Deck and side walls of a refrigerated centrifuge, lowered over the finished inside. Millimetres from the rotor axis at bench level: x right, y rearward, z up.
- Outside: x -202 to 368, deck z 305, base z 31.35.
- Inner structure reaches x -181 and 346.
- Base screws M4, from below: x -192, 358; y -235, 20, 270. Earth stud M4: (-192, 200).
- Front panel, 1.5 thick, outer line (y, z): (-286, 302.5), (-322, 236), (-322, 107), (-282, 31.35). Deck ends at y -225.
- Rear panel: inner face y 290.5; M4 screws x -150, 83, 316, z 293.
- Deck openings: gasket 324 round the axis; guides 30 x 40 at (±126.5, -184); grommets 25 x 68 at (-162, 156) and 16 at (0, 225).
- Hinge screws M4: x ±91.5, ±135.5, y 198, located by stays below.
- Right wall: switch pocket 59 x 51, y -210, z 257. Left: 12 grommet, y -222.8, z 202.
- Lid loads bypass it. 600 yearly.

Since the lid's loads bypass it, the cabinet is a cover, and 1.52 mm DC01 sheet is enough. Deck and both side walls are one laser-cut blank, bent down at the sides, so no seam lies along the deck's side edges where spills run.

Each wall ends in an 18 mm flange turned inward on the base. The flanges reach x -184 and 350. That clears the inner structure by 3 and 4 mm as the cabinet is lowered; much wider ones would catch on it. At the rear the deck turns down 20 mm to take the rear panel's screws.

The sheet is too thin for an M4 thread, so the screw points are 5.4 mm holes for clinch nuts. An M4 clinch nut needs about 7 mm from its middle to the sheet's edge, or the edge bulges as it is pressed in. With 18 mm, like the side flanges, the rear flange would leave its nuts only 6; its 20 mm leave 8. The hinge holes are 7 mm for M4 screws: the stays below place the hinges, and the deck must not fight them.

The walls' front edges follow the front panel's line, 0.5 mm inside its sheet. Corners where bends meet are cut back so that the flanges fold without tearing.

CAD program (build123d, mm):

```python
"""Cabinet."""

from build123d import *

X, Y, Z = Vector(1, 0, 0), Vector(0, 1, 0), Vector(0, 0, 1)
CUT = Mode.SUBTRACT
SHEET = 1.52
PLATE = 4.76
HEAVY = 6.35
RELIEF = 0.5
CLINCH = {4: (5.4, 7.9, 2), 6: (8.7, 11, 4)}  # shank, body, height
LEFT, RIGHT, REAR, DECK_FRONT, DECK = -202, 368, 292, -225, 305
FOOT_H = 25
FLOOR = FOOT_H + HEAVY
FLANGE = 18
REAR_FLANGE = 20  # leaves 8 from the middle of its clinch nuts to the edge
SIDE_SCREWS = [(x, y) for x in (LEFT + 10, RIGHT - 10) for y in (-235, 20, 270)]
PANEL_XS = (-150, 83, 316)  # screws of front and rear panel
PANEL_TOP, NOSE_Y, PANEL_FOOT = DECK - 2.5, -322, -282
NOSE = [(-286, PANEL_TOP), (NOSE_Y, 236), (NOSE_Y, 107), (PANEL_FOOT, FLOOR)]
TOP_SCREWS = [(x, DECK - 12) for x in PANEL_XS]
POCKET_Y = -210
POCKET_Z = 257
POCKET_W = 59
POCKET_H = 51
DECK_HOLE_R = 162
HINGE_X = 113.5
HINGE_SCREWS = [s * HINGE_X + d for s in (-1, 1) for d in (-22, 22)]
LEAF_Y = 198
LOCK_X = 126.5
LOCK_Y = -184
STRIKERS = [(-LOCK_X, LOCK_Y), (LOCK_X, LOCK_Y)]
GUIDE_HOLE = (30, 40)
STRUT_X = -162
SLOT_Y, SLOT_L, SLOT_W = 156, 68, 25
GROMMET_Y = 225
GROMMET_HOLE = 16
CRANK_X = -60
LOCK_FACE = -206
LOCK_FRONT = LOCK_FACE - PLATE
GEAR_TOOL_Z = 202
RELEASE = Vector(CRANK_X - 15, LOCK_FRONT - 12, GEAR_TOOL_Z)
RELEASE_HOLE = 12
CABINET_STUD = (LEFT + 10, 200)


def outline(points):
    """A face through (x, y) corners; a third number rounds that corner."""
    with BuildSketch() as face:
        Polygon(*[p[:2] for p in points], align=None)
        for x, y, *radius in points:
            if radius:
                fillet(face.vertices().sort_by_distance((x, y, 0))[0], radius[0])
    return face.sketch if face.face().normal_at().Z > 0 else Sketch([-face.face()])


def turn_at(points, k):
    """1 where the line turns left at its corner k, -1 where it turns right."""
    a, b, c = (Vector(p[:2]) for p in points[k - 1:k + 2])
    return 1 if (b - a).cross(c - b).Z > 0 else -1


def parallel(points, gap):
    """The open line that runs gap to the left of points."""
    lefts = [Z.cross(Vector(b[:2]) - Vector(a[:2])).normalized() for a, b in zip(points, points[1:])]
    shifted = [Vector(p[:2]) + (m + n) * gap / (1 + m.dot(n)) for p, m, n in zip(points, lefts[:1] + lefts, lefts + lefts[-1:])]
    return [(s.X, s.Y, *[r - gap * turn_at(points, k) for r in p[2:]]) for k, (s, p) in enumerate(zip(shifted, points))]


def strip(points, t):
    """The section of a bent sheet that lies to the left of points."""
    bends = [p if len(p) > 2 else (*p, 2 * t if turn_at(points, k) > 0 else t) for k, p in enumerate(points[1:-1], 1)]
    face = [points[0], *bends, points[-1]]
    return outline(face + parallel(face, t)[::-1])


def prism(face, plane, start, end):
    return extrude(plane.offset(start) * face, end - start, plane.z_dir, mode=Mode.PRIVATE)


def at(point, way=Z):
    return Plane(point, z_dir=way).location


def level(points, z):
    return [(x, y, z) for x, y in points]


def boss(points, way, d, length, mode=Mode.ADD):
    with Locations(*[at(p, way) for p in points]):
        Cylinder(d / 2, length, align=(Align.CENTER, Align.CENTER, Align.MIN), mode=mode)


def drill(points, way, d, depth):
    boss(points, way, d, depth, CUT)


bend, back, side_front = 2 * SHEET, REAR - SHEET, PANEL_FOOT + 28
top, low = PANEL_TOP - SHEET - RELIEF, FLOOR + bend + RELIEF
nose = parallel(NOSE, SHEET + RELIEF)
chin = (nose[2][0] + (nose[3][0] - nose[2][0]) * (nose[2][1] - low) / (nose[2][1] - nose[3][1]), low)
brow = (nose[1][0] + (nose[0][0] - nose[1][0]) * (top - nose[1][1]) / (nose[0][1] - nose[1][1]), top)
side = [(DECK_FRONT, DECK + 1), (DECK_FRONT, top), (*brow, 2), (*nose[1], 2), (*nose[2], 2), chin, (side_front, low), (side_front, 0), (back - 2, 0),
        (back - 2, low), (back, low), (back, top), (back - bend - RELIEF, top), (back - bend - RELIEF, DECK + 1)]
with BuildPart() as cabinet:
    add(prism(strip([(RIGHT - FLANGE, FLOOR), (RIGHT, FLOOR), (RIGHT, DECK), (LEFT, DECK), (LEFT, FLOOR), (LEFT + FLANGE, FLOOR)], SHEET), Plane.XZ, -REAR, -NOSE_Y))
    add(prism(outline(side), Plane.YZ, LEFT - 1, RIGHT + 1), mode=Mode.INTERSECT)
    add(prism(strip([(back, DECK - REAR_FLANGE), (back, DECK), (back - FLANGE, DECK)], SHEET), Plane.YZ, LEFT + bend + RELIEF, RIGHT - bend - RELIEF))
    with BuildSketch(Plane.XY.offset(DECK)):
        Circle(DECK_HOLE_R)
        with Locations(*STRIKERS):
            RectangleRounded(*GUIDE_HOLE, 3)
        with Locations((STRUT_X, SLOT_Y)):
            SlotOverall(SLOT_L, SLOT_W, rotation=90)
        with Locations((0, GROMMET_Y)):
            Circle(GROMMET_HOLE / 2)
        with Locations(*[(x, LEAF_Y) for x in HINGE_SCREWS]):  # wide, so that the stays alone place the hinges
            Circle(3.5)
    extrude(amount=-SHEET, mode=CUT)
    with BuildSketch(Plane.YZ.offset(RIGHT)), Locations((POCKET_Y, POCKET_Z)):
        RectangleRounded(POCKET_W, POCKET_H, 1)
    extrude(amount=-SHEET, mode=CUT)
    drill([(LEFT, RELEASE.Y, RELEASE.Z)], X, RELEASE_HOLE, SHEET)
    drill(level(SIDE_SCREWS, FLOOR), Z, CLINCH[4][0], SHEET)
    drill([(*CABINET_STUD, FLOOR)], Z, 4, SHEET)
    drill([(x, back, z) for x, z in TOP_SCREWS], -Y, CLINCH[4][0], SHEET)

result = cabinet.part
```
